The visible cover over a gas hob's worktop cut-out; it catches boil-overs.

- Datum: middle of the cut-out at the worktop surface; x to the rear, y to the cook's left.
- Cut-out 490 (x) by 430 mm, cupboard 450 wide. A tray flange, 504 by 444, lies beneath, up to z = 2.8.
- Burner cups at (-78, 111), (140, 111), (31, -111); flat tops at z = 11.7, 11.7, 7.7; bores 30, 36, 44.
- M4 holes at 45° and 225° on radii 21 and 24; every 90° from 0° on 55. Toward 0°, 0°, 45°: keying holes, 4.8 wide, on radii 16, 19, 23; two 5 mm probes, 16 apart, on 30.5, 39.5, 67.
- Three control stems at x = -207, y = 0 and ±63, leaning 5° to the front; their collars need 18 mm holes.
- Eight pan-support feet, 6.4 mm across at the tip and widening to 10.4 in the first 2 mm of height, at x = -155 and 217, y = ±10.5 and ±211.5; 100 N pan on each support.
- Hold 150 ml each side.
- 30,000 a year.

This is a wet, hot, visible skin, so I use brushed 304 stainless, 0.8 mm thick. At 30,000 a year it is drawn in a press, trimmed, then pierced so that the holes stay true. Drawing asks for sloped walls and 3 mm radii.

The rim measures 510 x 450 mm and overlaps the cut-out by 10 mm. The fascia slopes 5°, square to the stems, so the collars sit flat. Dial marks are coined 0.2 mm deep around each stem.

Each side has a well of 364 x 194 mm, 4 mm deep. Less the burner seats, it holds about 180 ml. The seats rise 10.5 mm on the left and 6.5 mm on the right from the well floor, to rest on the cups and keep every burner hole above a full well. Eight dimples, 2 mm deep, stop the pan supports from sliding.

The part in CadQuery (millimetres):

```python
"""Top."""

from math import radians, sqrt, tan
import cadquery as cq

SHEET = 0.8  # top and tray
TOP_L, TOP_W = 510, 450
RIM_Z, WELL_Z, DECK_Z, CREST_Z = 40, 42, 46, 54  # worktop, spill wells, deck under the supports, fascia and rear ledge
MID_X, MID_Y = 31, 111  # middle of the left support and its well; the right one is at -MID_Y
DECK_L, STEP_RUN, WELL_L, WELL_W = 393, 6, 364, 194
FASCIA_SLOPE, FASCIA_X = 5, MID_X - DECK_L / 2 - STEP_RUN
KNOB_X, KNOB_PITCH, KNOB_HOLE = -207, 63, 18
DIAL_R, DIAL_STEP, DIAL_DEEP, FULL_FLAME = 25, 15, 0.2, 90
SUPPORT_L = 392
SUPPORT_W = 221
FRAME_W = 20
STATIONS = (-153, -109, -64, 0, 64, 109, 153)
DIMPLE_R = 4.5
DIMPLE_H = 2


class Burner:
    def __init__(self, x, y, knob, seat_z, seat_r, foot_r, turn, bore, screws, screw_r, probe_r, probe_at):
        self.x, self.y, self.knob = x, y, knob
        self.seat_z, self.seat_r, self.foot_r = seat_z, seat_r, foot_r
        self.turn, self.bore = turn, bore
        self.screws, self.screw_r = screws, screw_r
        self.probe_r, self.probe_at = probe_r, probe_at


AUX = Burner(x=MID_X + STATIONS[1], y=MID_Y, knob=KNOB_PITCH, seat_z=52.5, seat_r=36, foot_r=55,
             turn=0, bore=15, screws=2, screw_r=21, probe_r=30.5, probe_at=0)
SEMI = Burner(x=MID_X + STATIONS[-2], y=MID_Y, knob=0, seat_z=52.5, seat_r=48, foot_r=66,
              turn=0, bore=18, screws=2, screw_r=24, probe_r=39.5, probe_at=0)
WOK = Burner(x=MID_X, y=-MID_Y, knob=-KNOB_PITCH, seat_z=48.5, seat_r=78, foot_r=88,
             turn=-135, bore=22, screws=4, screw_r=55, probe_r=67, probe_at=180)
BURNERS = AUX, SEMI, WOK
SCREW_TURN = 45
KEY_R = 2
KEY_PLAY = 0.4
PROBE_APART = 16
TOP_SCREW_HOLE, TOP_PROBE_HOLE, TOP_BORE_PLAY = 5, 6.6, 0.7
TURN = 210


def slope(degrees):
    return tan(radians(degrees))


def at_burner(b, turn=0):
    """Workplane on the burner's seat."""
    return cq.Workplane("XY", origin=(b.x, b.y, b.seat_z)).transformed(rotate=(0, 0, b.turn + turn))


def at_knob(b):
    """Workplane on the fascia, round the knob."""
    z = CREST_Z - (FASCIA_X - KNOB_X) * slope(FASCIA_SLOPE)
    return cq.Workplane("XY", origin=(KNOB_X, b.knob, z)).transformed(rotate=(0, -FASCIA_SLOPE, 0))


def top_form():
    """The solid whose skin is the top."""
    rear = MID_X + DECK_L / 2

    # fascia, deck and rear ledge
    side = (
        cq.Workplane("XZ")
        .polyline([
            (-TOP_L, 0), (TOP_L, 0), (TOP_L, CREST_Z), (rear + STEP_RUN, CREST_Z), (rear, DECK_Z),
            (FASCIA_X + STEP_RUN, DECK_Z), (FASCIA_X, CREST_Z),
            (-TOP_L, CREST_Z - (TOP_L + FASCIA_X) * slope(FASCIA_SLOPE)),
        ])
        .close()
        .extrude(TOP_W, both=True)
        .edges("|Y")
        .filter(lambda e: abs(e.Center().x) < TOP_L / 2)
        .fillet(4)
    )
    outline = cq.Sketch().rect(TOP_L, TOP_W).vertices().fillet(14)
    form = (
        cq.Workplane("XY", origin=(0, 0, RIM_Z))
        .placeSketch(outline)
        .extrude(20, taper=15)
        .intersect(side)
    )

    # upper edge, all the way round
    form = (
        form.edges()
        .filter(lambda e: min(e.startPoint().z, e.endPoint().z) > RIM_Z + 1)
        .filter(lambda e: abs(e.Center().x) > TOP_L / 2 - 10 or abs(e.Center().y) > TOP_W / 2 - 10)
        .fillet(3)
    )

    well = cq.Sketch().rect(WELL_L, WELL_W).vertices().fillet(20)
    for y in (MID_Y, -MID_Y):
        form = form.cut(
            cq.Workplane("XY", origin=(MID_X, y, DECK_Z))
            .placeSketch(well)
            .extrude(WELL_Z - DECK_Z, taper=45)
        )

    for b in BURNERS:
        form = form.union(
            cq.Workplane(obj=cq.Solid.makeCone(b.foot_r, b.seat_r, b.seat_z - WELL_Z, cq.Vector(b.x, b.y, WELL_Z)))
        )

    # dimples for the feet
    dimple = cq.Solid.makeCone(DIMPLE_R, DIMPLE_R + DIMPLE_H, DIMPLE_H)
    for y in (MID_Y, -MID_Y):
        form = form.cut(
            cq.Workplane("XY", origin=(MID_X, y, DECK_Z - DIMPLE_H))
            .rarray(SUPPORT_L - FRAME_W, SUPPORT_W - FRAME_W, 2, 2)
            .eachpoint(lambda loc: dimple.moved(loc), True)
        )

    # level edges of the wells, seats and dimples
    return (
        form.edges(cq.selectors.BoxSelector((MID_X - 190, -215, RIM_Z + 1), (MID_X + 190, 215, CREST_Z - 1)))
        .filter(lambda e: abs(e.startPoint().z - e.endPoint().z) < 0.01)
        .fillet(3)
    )


def dial_marks(b):
    """Coined round each knob: a dash for off, and dots from full to low flame."""
    dash = at_knob(b).moveTo(DIAL_R + 1, 0).slot2D(4.5, 2).extrude(-DIAL_DEEP)
    dots = (
        at_knob(b)
        .polarArray(DIAL_R, FULL_FLAME, DIAL_STEP, (TURN - FULL_FLAME) // DIAL_STEP + 1, fill=False)
        .circle(1)
        .extrude(-DIAL_DEEP)
    )
    return dash, dots


def top_holes(b):
    """Knob, bore, the crown's peg toward the probes, screws, thermocouple and electrode."""
    probe_x = sqrt(b.probe_r**2 - PROBE_APART**2 / 4)
    holes = (
        at_knob(b).circle(KNOB_HOLE / 2),
        at_burner(b).circle(b.bore + TOP_BORE_PLAY),
        at_burner(b, b.probe_at).moveTo(b.bore + 1, 0).circle(KEY_R + KEY_PLAY + TOP_BORE_PLAY),
        at_burner(b).polarArray(b.screw_r, SCREW_TURN, 360, b.screws).circle(TOP_SCREW_HOLE / 2),
        at_burner(b, b.probe_at)
        .pushPoints([(probe_x, -PROBE_APART / 2), (probe_x, PROBE_APART / 2)])
        .circle(TOP_PROBE_HOLE / 2),
    )
    return [hole.extrude(2, both=True) for hole in holes]


def make_top():
    top = top_form().faces("<Z").shell(-SHEET)
    for b in BURNERS:
        for tool in (*dial_marks(b), *top_holes(b)):
            top = top.cut(tool)
    return top


result = make_top()
```
